A 60 kg battery pack hangs behind two aircraft frame posts by folded ears of 2 mm aluminium sheet, one on each side. Design a piece that lies on the rear of each ear, under the bolt heads, and keeps the ear from peeling open.

- Each ear is 162 mm high. Two M8 bolts hold it to the post, 125 mm apart and 25 mm from the pack's side wall.
- The ear's fold has a 2 mm inside radius.
- The pack's centre of mass is 165 mm behind the ears. In a hard landing it bears down with 3 g.
- There are two packs in each aircraft: 400 pieces a year.

At 3 g the pack's moment is 60 × 9.81 × 3 × 0.165 = 291 N m. Over bolts 125 mm apart that pulls on each upper bolt with about 1.17 kN. The bare ear would have to bend between the fold and the edge of the bolt's head, about 18 mm apart. Over some 60 mm of its height that means more than 500 MPa, and it would open.

A flat bar clamps the ear almost up to its fold and takes the bending itself. At 5 mm thick, with 21 mm from bolt to edge, it sees about 100 MPa. It is 42 mm wide, so its edge stops 4 mm from the pack's wall, clear of the radius, and it covers the ear's full 162 mm.

Laser-cut 6061 plate with two 9 mm holes is all it needs. It is symmetrical from side to side, so one part fits all four ears.

CAD program (build123d, mm):

```python
"""Ear bar. It clamps a pack's ear up to its fold."""

from build123d import *

FRAME_X = 385
PACK = (720, 330, 200)
PACK_T = 2
PACK_BOLTS_Z = (30, 155)
EAR_H = 162
EAR_BAR_T = 5
CLEAR = {3: 3.4, 4: 4.5, 5: 5.5, 6: 6.6, 8: 9, 10: 10.2, 12: 12.2}


def drill(places, d, depth, lead=1):
    """Plain holes down the -z of each place."""
    add([at * Solid.make_cylinder(d / 2, depth + lead, Plane.XY.offset(-depth)) for at in places], mode=Mode.SUBTRACT)


def facing(point, direction):
    return Plane(point, z_dir=direction).location


def within(parents, *children):
    return [parent * child for parent in parents for child in children]


def seen_from(place, places):
    return within([place.inverse()], *places)


Y = Vector(0, 1, 0)
PACK_BOLTS = [facing((s * FRAME_X, PACK_T + EAR_BAR_T, z), Y) for s in (1, -1) for z in PACK_BOLTS_Z]

with BuildPart() as bar:
    with BuildSketch(Plane.XZ.offset(-PACK_T)):
        with Locations((0, sum(PACK_BOLTS_Z) / 2)):
            RectangleRounded(2 * (FRAME_X - PACK[0] / 2 - 2 * PACK_T), EAR_H, 4)
    extrude(amount=-EAR_BAR_T)
    drill(seen_from(Pos(FRAME_X, 0, 0), PACK_BOLTS[:2]), CLEAR[8], EAR_BAR_T + 1)

result = bar.part
```
